In the arm's smaller pivots, something must close the gap between bearing and fork, pass on the pin's clamping force and give the seal a surface to run on.

- Pin: 25 mm, clamped by an M8 screw with up to 15 kN.
- Inner side: the inner ring of a 25 × 52 × 15 mm roller bearing, about 33 mm across its face. Its outer ring turns relative to the pin and must not be touched.
- Around it: a lip seal 42 × 52 × 4 mm that lies on the bearing and ends flush with the housing.
- Outer side: a sleeve 30 mm across, or a flat link, presses on it. A fork stands 1 mm from the housing, a flat link 0.5 mm.
- It must stay in place before the pin is in.
- Slow rocking, greased. 480 a year.

One turned ring does all three jobs. At 480 a year, free-cutting steel keeps the lathe time short, and zinc plating protects it.

On the bearing side a 32 mm hub, 0.5 mm high, touches only the inner ring. The rest stands back by that 0.5 mm and clears the outer ring. Clamping with 15 kN puts about 50 MPa on the hub's face.

The rim is 42 mm across, the seal's running size. The lip also grips it, so the washer stays in the housing while the joint goes into its fork. Chamfers on the rim let the lip slide on without damage.

The total height is 4.5 mm. It covers the 4 mm seal and stands 0.5 mm proud, half of the fork's gap, so the joint enters the fork freely. The 25.2 mm bore slips over the pin.

The part in build123d (millimetres):

```python
"""Bearing washer."""

from build123d import *

EDGE, LEAD = 0.5, 1  # edge break, lead-in chamfer
PIVOT_SEAL = (42, 52, 4)
WASHER_D = 32
WASHER_RELIEF = 0.5
WASHER_PROUD = 0.5
SPACER_BORE = 25.2


def half_section(*corners):
    """Half the section of a round piece from its corners (diameter, z) or (diameter, z, chamfer)."""
    with BuildSketch(Plane.XZ) as section:
        Polygon(*[(corner[0] / 2, corner[1]) for corner in corners], align=None)
        for d, z, size in (corner for corner in corners if len(corner) == 3):
            chamfer(section.vertices().sort_by_distance((d / 2, z, 0))[0], size)
    return section.sketch


seal = PIVOT_SEAL

d, top = seal[0], seal[2] + WASHER_PROUD
with BuildPart() as washer:
    revolve(half_section((SPACER_BORE, 0, 0.3), (WASHER_D, 0), (WASHER_D, WASHER_RELIEF), (d, WASHER_RELIEF, EDGE), (d, top, LEAD), (SPACER_BORE, top, 0.3)))

result = washer.part
```
